It closes the end of a belt-driven linear rail and carries the pulley. X runs out from the rail's end, Z up from its base, Y from the middle.

- Rail end: two M5 threads at Y ±20, Z 6, 14 deep.
- Pulley 21 in diameter and 18 wide, axis at X 24, Z 22. Belt 16 wide, 24 over its back. An open belt must be led round the pulley by hand after assembly.
- Two ball bearings 10 x 22 x 6 come pressed on the shaft, inner faces at Y ±25, and slide in with it. Circlips 22 x 1 hold them.
- A cover or motor plate fixes to the outer end with M5 at Y ±20, Z 22.
- Two rubber buffers with 8 mm M5 studs face the carriage at Y ±30, Z 36.
- The belt's two runs pull 360 N together.
- Couplings begin at Y ±41.5; a camera passes at Z 46.
- Sixty a year.

The two bearings must line up, so one 22.01 bore runs straight through the block and is cut in one pass. That suits milling from 6061-T6, and sixty a year don't pay for a casting tool.

The block is 74 wide, 52 long and 44 high, which leaves 4.5 to the couplings and 2 under the camera. Grooves of 23 diameter and 1.1 width lie just outside each bearing, so shaft and bearings slide in as one and the circlips locate them. Each bearing takes 180 N on 22 x 6 mm: 1.4 MPa.

A pocket 20 wide and 32 high runs from end to end. It clears the pulley by 1 at each side and the belt by 4 above and below, and a hand can guide the belt through its open end.

The rail screws sit in counterbores 12 deep, so the cover lies flat over them. The M5 threads for cover and buffers are blind.

CAD program (CadQuery, mm):

```python
"""End housing. X = 0 lies on the rail's end. One bore carries both bearings. The belt's pocket runs right through, so that the belt is led round the pulley by hand."""

import cadquery as cq

PITCH = {3: 0.5, 4: 0.7, 5: 0.8, 6: 1, 8: 1.25, 12: 1.75}
CLEAR = {3: 3.4, 4: 4.5, 5: 5.5, 6: 6.6, 8: 9}
SINK = {3: 6, 5: 9.5, 6: 11, 8: 13.5}
LEAD_IN = 0.5
PORT_Y, PORT_Z = 20, 6
HOUSING_LENGTH, HOUSING_WIDTH, HOUSING_HEIGHT = 52, 74, 44
AXLE_X, AXLE_Z = 24, 22
POCKET_WIDTH, POCKET_HEIGHT, POCKET_R = 20, 32, 6.5
HOUSING_SINK, HOUSING_TAP_Y = 12, 20
BUFFER_Y = 30
BUFFER_Z = 36
BEARING_WIDTH = 6
BEARING_Y = 25
BEARING_SEAT, GROOVE_D, GROOVE_WIDTH = 22.01, 23, 1.1  # H7, and the groove of circlip DIN 472 22
SIGNS = (-1, 1)


def tap(body, face, places, size, depth):
    """A blind thread, and the core hole that goes on beyond it."""
    body = body.copyWorkplane(face).pushPoints(places).hole(size, depth)
    return body.copyWorkplane(face).pushPoints(places).hole(size - PITCH[size], depth + 2.5 * PITCH[size])


HOUSING_SCREWS = [(k * PORT_Y, PORT_Z) for k in SIGNS]
HOUSING_TAPS = [(k * HOUSING_TAP_Y, AXLE_Z) for k in SIGNS]
BUFFER_TAPS = [(BUFFER_Z, k * BUFFER_Y) for k in SIGNS]  # (z, y) on the rail's end
FLANGE_THREAD, BUFFER_THREAD = 8.5, 9.5

rail_end = cq.Workplane("ZY")
outer_end = cq.Workplane("YZ", origin=(HOUSING_LENGTH, 0, 0))
side = cq.Workplane("XZ", origin=(AXLE_X, -HOUSING_WIDTH / 2, AXLE_Z))

pocket = (
    cq.Workplane("XY", origin=(0, 0, AXLE_Z))
    .box(HOUSING_LENGTH, POCKET_WIDTH, POCKET_HEIGHT, centered=(False, True, True))
    .edges("|X")
    .fillet(POCKET_R)
)
groove = (
    cq.Workplane("XZ", origin=(AXLE_X, -BEARING_Y - BEARING_WIDTH, AXLE_Z))
    .circle(GROOVE_D / 2)
    .extrude(GROOVE_WIDTH)
)

part = (
    cq.Workplane("XY")
    .box(HOUSING_LENGTH, HOUSING_WIDTH, HOUSING_HEIGHT, centered=(False, True, False))
    .edges("|X")
    .fillet(2)
    .cut(pocket)
    .copyWorkplane(side)
    .hole(BEARING_SEAT)
    .faces("<Y or >Y")
    .edges("%CIRCLE")
    .chamfer(LEAD_IN)
    .cut(groove)
    .cut(groove.mirror("XZ"))
    .copyWorkplane(outer_end)
    .pushPoints(HOUSING_SCREWS)
    .cboreHole(CLEAR[5], SINK[5], HOUSING_SINK)
)
part = tap(part, outer_end, HOUSING_TAPS, 5, FLANGE_THREAD)
part = tap(part, rail_end, BUFFER_TAPS, 5, BUFFER_THREAD)

result = part
```
